Left half of a toy robot's gearbox body. Datum: axle at the centre seam; u rearward, h up, x left, in mm.
- Right half: 2.4 pegs, 2.6 long, at (±17.3, −5.7) and (18, 14.9).
- Axle: 6.2 stub, 93 rpm, 0.6 N; its flange stops at x 19.35.
- Gears: radius 12 round the axle, to x 13. Idler shaft, 1.5 diameter, at (−11.4, 7.4), ends at x 19.5. Its gear has radius 11.3, x 7.6 to 9.6, and a pinion that ends at x 13.6.
- Motor: 7 x 16 on the seam, front 13.5 from the axle, rising rearward at 55°. Foam, 3 thick, presses it rightward.
- Head: 6 mm plug, 4 long, pushed down at u 0, x 0, h 21. Folded down, the head has its ears, 15 across, at about u 1, h 43, in line with the side walls.
- Covers at u ±22: windows 4.8 wide, x 19 to 21.5, h 26.3 and −5.7; catch edge 2.7 out.
- Brackets: 3.5 pegs, 4.7 long, at (±17.3, −5.7) on the outer wall, x 23.
- Other kit parts: 3.5 pegs at (±13, 28.6), (±15.6, 23.6) and (±8.5, 9.8) on the same wall.

Gritty floors; hand assembly; 200,000 a year.

Nearly every neighbour lies across the robot, so I mould this half in ABS and pull it that way. Wall, posts, deck and motor cradle then come from one core and cavity.

- The wall is 1.6 mm thick. A boss lengthens the axle bearing to 3.5 mm, with a 6.35 mm bore.
- The idler shaft ends in a blind hole in its own post.
- The head's socket lies wholly in this half. Split by the seam, it would be wedged open by the plug.
- A rib behind the foam leaves it 2.2 mm, so it is squeezed by 0.8 mm.
- A closed well bulges below the floor round the gears and shields them from grit thrown up from below. It doesn't seal the box: two 3.5 mm peg holes go through the wall at (±8.5, 9.8) into the gear space, and two notches for the lower hooks, 1 x 1.9 mm, pierce the floor at its ends. For gritty floors, each of those peg holes must end in a closed cup, 5 mm deep with a 1.2 mm floor. The cup ends at x 16.8, clear of the idler's pinion at 13.6, and is drawn with the wall. The notches must stay open for the slide, so some grit can still get in there.
- Four hooks hold the covers. Their arms are 0.9 mm thick, stand clear of the wall, and bend by 0.35 mm. The shorter, 5 mm long, sees 1.5 x 0.9 x 0.35 / 5² = 1.9% strain. Two slides free the hooks, and the upper one also draws the socket.

The part in CadQuery (millimetres):

```python
"""Left body half, drawn with X = u, Y = h and Z = x; the seam is at Z = 0.
Its deck reaches over the seam with the whole of the head's socket."""

import cadquery as cq
from math import atan2, cos, degrees, hypot, radians, sin, sqrt, tan

hole_d = 3.5
slip = 0.05  # play of what is only located
boss_d = 6
lead_in = 0.4
play = 0.2  # running clearance
axle_play = 0.15
end_play = 0.15
draft_angle, deep_draft = 1, 0.6
thin_wall = 1.2
seat = 2.8  # straight length of the blind peg holes
body_x, body_u, body_top, body_bottom = 23, 22, 33.5, -11
body_wall = 1.6
inner_x = body_x - body_wall
horn = [(-14, body_top), (-11.3, 37.3), (-7.8, 37.3)]
ear_notch_r, ear_notch_end = 7.8, 4.7
deck_top, deck_lip_under, inner_wall = 21, 16.8, 1.4
socket_d = 6
socket_collar_r, socket_pad_u, socket_pad_under = 4.4, 4.9, 17.4
deck_end, socket_pad_end = 8.5, 7  # where their undersides run into the motor cradle
well_r, well_x = 12.6, 14  # closed well in the floor, under the gears
upper_holes, vent_d = [(13, 28.6), (15.6, 23.6)], 1.6
middle_hole = (8.5, 9.8)
post_u, post_h, post_d = 17.3, -5.7, 5.5
post_peg_d, post_core_d = 2.4, 3.3
cradle_post_at, cradle_post_d = (22.5, -6.2), 4.4  # along and across the motor; it ties the halves beside the sponge
blind_depth = 5
bearing_boss_d, bearing_boss_x = 9.5, 19.5
hook_heights, hook_width = (26.3, post_h), 4.5
hook_in, hook_out, hook_tip = 19.5, 21.5, 25.8
hook_barb, hook_crest, hook_ramp = 0.4, 0.3, 25  # height and flat of the barb, angle of its lead-in
hook_thickness, hook_roots, hook_head_u = 0.9, (18.8, 20.1), 23.4
catch_depth = 2.7
module = 0.4
red_teeth = 13
green_teeth = 55
gear_centres = module * (red_teeth + green_teeth) / 2 - 0.05  # under load the gears part by their bearings' play
green_direction = 147  # of its shaft from the axle
motor_d, motor_length, motor_front, motor_slant = 7, 16, 13.5, 55
saddles, sponge_rib, sponge_seat = (16.8, 26.2), 21.5, 5.7
lead_d = 1
lead_pitch, lead_slot = 1.1, 0.85
gear_shaft_d = 1.5
gear_shaft_to = 19.5
gear_post_d = 3.9
coupler_d = 6.2
coupler_x = (13.6, 28.5)


def polar(r, angle):
    return (r * cos(radians(angle)), r * sin(radians(angle)))


def both_ways(points):
    """The points and their mirror images across the Y axis."""
    return [(side * x, y) for x, y in points for side in (1, -1)]


def level(z):
    return cq.Workplane("XY").workplane(offset=z)


def turned(outline):
    """A solid of revolution about Z through the (radius, z) corners."""
    return cq.Workplane("XZ").polyline(outline).close().revolve(360, (0, 0, 0), (0, 1, 0))


def placed(body, points):
    """Copies of the body at the points."""
    return cq.Workplane("XY").pushPoints(points).eachpoint(lambda loc: body.val().moved(loc))


def peg_holes(points, mouth, end, d=hole_d, lead=lead_in):
    """Holes along Z, with a lead-in at the mouth."""
    r, step = d / 2, lead if end > mouth else -lead
    return placed(turned([(0, mouth), (r + lead, mouth), (r, mouth + step), (r, end), (0, end)]), points)


def blind_holes(points, mouth, end, d=hole_d):
    """Deep holes along Z: drafted from the mouth down to a straight seat at the bottom."""
    way = 1 if end > mouth else -1
    r = d / 2 + (abs(end - mouth) - seat) * tan(radians(draft_angle))
    return placed(turned([(0, mouth), (r + lead_in, mouth), (r, mouth + way * lead_in), (d / 2, end - way * seat), (d / 2, end), (0, end)]), points)


def taper(d, root, tip, angle=deep_draft):
    """A drafted pin on the Z axis, of diameter d at its root."""
    return turned([(0, root), (d / 2, root), (d / 2 - abs(tip - root) * tan(radians(angle)), tip), (0, tip)])


SLANT = cq.Plane((0, 0, 0), (*polar(1, motor_slant), 0), (0, 0, 1))
MOTOR_AXIS = cq.Plane((0, 0, 0), (0, 0, -1), (*polar(1, motor_slant), 0))
green_at = polar(gear_centres, green_direction)
posts = both_ways([(post_u, post_h)])
cradle_post = SLANT.toWorldCoords(cradle_post_at).toTuple()[:2]
seam_pegs = [*posts, cradle_post]


def along_motor(z):
    """A level whose x runs along the motor."""
    return cq.Workplane(SLANT).workplane(offset=z)


def across_motor(distance):
    return cq.Workplane(MOTOR_AXIS).workplane(offset=distance)


def below(h, r, root, tip):
    """The part of a drafted disc round the axle that lies under the height h."""
    return taper(2 * r, root, tip).intersect(cq.Workplane("XY", origin=(0, h - r, 0)).box(3 * r, 2 * r, 3 * body_x))


def cover_hook(h, root):
    """A cover hook: a block on the wall, the arm, and the head with its barb."""
    back, catch, crest = hook_in + hook_thickness, body_u + catch_depth + 0.1, hook_out + hook_barb
    nose = crest - (hook_tip - catch - hook_crest) * tan(radians(hook_ramp))
    return (
        cq.Workplane("XZ", origin=(0, h, 0))
        .polyline([(root - 3, hook_in), (hook_tip, hook_in), (hook_tip, nose), (catch + hook_crest, crest), (catch, crest), (catch, hook_out), (hook_head_u + 0.3, hook_out),
                   (hook_head_u, back), (root, back), (root, hook_out), (root - 3, hook_out)])
        .close()
        .extrude(hook_width / 2, both=True)
        .edges(cq.selectors.NearestToPointSelector((root, h, back)))
        .fillet(0.4)
    )


def side_wall():
    """The side wall, notched for the ear of the stowed head."""
    (u0, h0), (u1, h1), (u2, h2) = horn
    wall = level(inner_x).center(0, (body_top + body_bottom) / 2).rect(2 * body_u, body_top - body_bottom).extrude(body_wall, taper=draft_angle)
    foot = (2 * u0 - u1, 2 * h0 - h1)  # the horn's slope, carried on into the wall
    wall = wall.union(level(inner_x).polyline([foot, (u1, h1), (0, h1), (0, foot[1])]).close().extrude(body_wall, taper=draft_angle))
    du, dh = (ear_notch_end - u2) / 2, (body_top - h2) / 2
    rise = sqrt(ear_notch_r**2 / (du**2 + dh**2) - 1)
    notch_at = (u2 + du - dh * rise, h2 + dh + du * rise)
    notch_d = 2 * (ear_notch_r + body_wall * tan(radians(draft_angle)))
    return wall.cut(placed(taper(notch_d, body_x, inner_x, draft_angle), [notch_at]))


def body_half(gear_post_end):
    """What the left and right halves have in common, on the +Z side."""
    motor_middle, cradle_room = motor_front + motor_length / 2, motor_length - 2 * end_play
    deck_under = deck_top - inner_wall
    half = side_wall()

    # deck with its front lip, and the slanted motor cradle that forms its rear ramp
    deck = (
        level(inner_x)
        .polyline([(-body_u, deck_top), (-body_u, deck_under), (deck_end, deck_under), (deck_end + 1, deck_top)])
        .close()
        .extrude(-inner_x, taper=deep_draft)
    )
    lip = (
        level(inner_x)
        .center(inner_wall / 2 - body_u, (deck_top + deck_lip_under) / 2)
        .rect(inner_wall, deck_top - deck_lip_under)
        .extrude(-inner_x, taper=deep_draft)
    )
    cradle_sides = (
        along_motor(inner_x)
        .pushPoints([(motor_middle, side * (motor_d + inner_wall) / 2) for side in (1, -1)])
        .rect(cradle_room + 2 * inner_wall, inner_wall)
        .extrude(-inner_x, taper=deep_draft)
    )
    cradle_back = (
        along_motor(inner_x)
        .center(motor_middle + (cradle_room + inner_wall) / 2, 0)
        .rect(inner_wall, motor_d + 2 * inner_wall)
        .extrude(-inner_x, taper=deep_draft)
    )
    cradle_front = (
        along_motor(inner_x)
        .center(motor_middle - (cradle_room + inner_wall) / 2, motor_d / 2 - 1 + inner_wall / 2)
        .rect(inner_wall, 2 + inner_wall)
        .extrude(-inner_x, taper=deep_draft)
    )
    cradle_saddles = (
        along_motor(inner_x)
        .pushPoints([(r, 0) for r in saddles])
        .rect(inner_wall, motor_d + 1)
        .extrude(-inner_x, taper=deep_draft)
    )
    for part in (deck, lip, cradle_sides, cradle_back, cradle_front, cradle_saddles):
        half = half.union(part)
    half = half.union(placed(taper(cradle_post_d, inner_x, 0), [cradle_post]))
    half = half.cut(across_motor(motor_front).circle(motor_d / 2).extrude(motor_length + end_play))
    # slot that grips the leads
    half = half.cut(across_motor(motor_front + motor_length - 1).rect(lead_pitch + lead_d, lead_slot).extrude(2 * inner_wall))

    # floor with the two posts that join the halves, and the well that keeps grit from the gears
    half = half.union(level(inner_x).center(0, body_bottom + inner_wall / 2).rect(2 * body_u, inner_wall).extrude(-inner_x, taper=deep_draft))
    half = half.union(
        level(inner_x)
        .pushPoints(both_ways([(post_u, (post_h + body_bottom) / 2)]))
        .rect(inner_wall, post_h - body_bottom)
        .extrude(-inner_x, taper=deep_draft)
    )
    half = half.union(placed(taper(post_d, inner_x, 0), posts))
    half = half.union(below(body_bottom + inner_wall / 2, well_r + thin_wall, well_x + thin_wall, 0))
    half = half.cut(below(post_h, well_r, 0, well_x))

    # bosses behind the peg holes, axle bearing and gear post
    (u0, h0), (u1, h1) = upper_holes
    boss = (
        level(inner_x)
        .center((u0 + u1) / 2, (h0 + h1) / 2)
        .slot2D(hypot(u1 - u0, h1 - h0) + boss_d + 0.4, boss_d + 0.4, degrees(atan2(h1 - h0, u1 - u0)))
        .extrude(body_wall - blind_depth - thin_wall, taper=draft_angle)
    )
    half = half.union(boss).union(boss.mirror("YZ"))
    half = half.union(taper(bearing_boss_d, inner_x, bearing_boss_x, draft_angle))
    half = half.union(placed(taper(gear_post_d, inner_x, gear_post_end), [green_at]))

    # four hooks for the covers; the floor is notched where a slide frees the lower ones from the wall
    for h, root in zip(hook_heights, hook_roots):
        hook = cover_hook(h, root)
        half = half.union(hook).union(hook.mirror("YZ"))
    half = half.cut(
        level(inner_x)
        .pushPoints(both_ways([((hook_roots[1] + hook_head_u) / 2, body_bottom)]))
        .rect(hook_head_u - hook_roots[1], 2 * inner_wall + play)
        .extrude(hook_in + hook_thickness - inner_x)
    )

    half = half.cut(blind_holes(both_ways(upper_holes) + posts, body_x, body_x - blind_depth))
    half = half.cut(placed(taper(vent_d, body_x, body_x - blind_depth - thin_wall), both_ways(upper_holes)))
    half = half.cut(placed(taper(post_core_d, body_x - blind_depth, seat + thin_wall), posts))  # cores
    half = half.cut(peg_holes(both_ways([middle_hole]), body_x, inner_x))
    return half.cut(peg_holes([(0, 0)], bearing_boss_x, body_x, coupler_d + axle_play, lead=0.3))


post_end = coupler_x[0] + end_play
collar = (
    level(0)
    .center(0, (deck_top + socket_pad_under) / 2)
    .rect(2 * socket_collar_r + 0.5, deck_top - socket_pad_under - 2 * inner_x * tan(radians(deep_draft)))
    .extrude(-socket_collar_r - 1, taper=deep_draft)
    .intersect(cq.Workplane("XZ", origin=(0, deck_top, 0)).circle(socket_collar_r).extrude(blind_depth))
)
socket_pad = (
    level(inner_x)
    .polyline([(-socket_pad_u, deck_top - 0.1), (-socket_pad_u, socket_pad_under), (socket_pad_end, socket_pad_under), (deck_end + 1, deck_top - 0.1)])
    .close()
    .extrude(-inner_x, taper=deep_draft)
)
left = body_half(post_end).union(socket_pad).union(collar)
socket = peg_holes([(0, 0)], 0, blind_depth, socket_d, lead=0.5)
left = left.cut(socket.rotate((0, 0, 0), (1, 0, 0), 90).translate((0, deck_top, 0)))
# rib behind the sponge
left = left.union(along_motor(inner_x).center(sponge_rib, 0).rect(inner_wall, motor_d + 1).extrude(sponge_seat - inner_x, taper=deep_draft))
# the sponge presses the motor into the right half's saddles
left = left.cut(across_motor(motor_front).circle(motor_d / 2 + end_play).extrude(motor_length + end_play))
left = left.cut(peg_holes([green_at], post_end, gear_shaft_to + end_play, gear_shaft_d + slip, lead=0.3))
left = left.cut(peg_holes(seam_pegs, 0, seat, post_peg_d, lead=0.3))

result = left
```
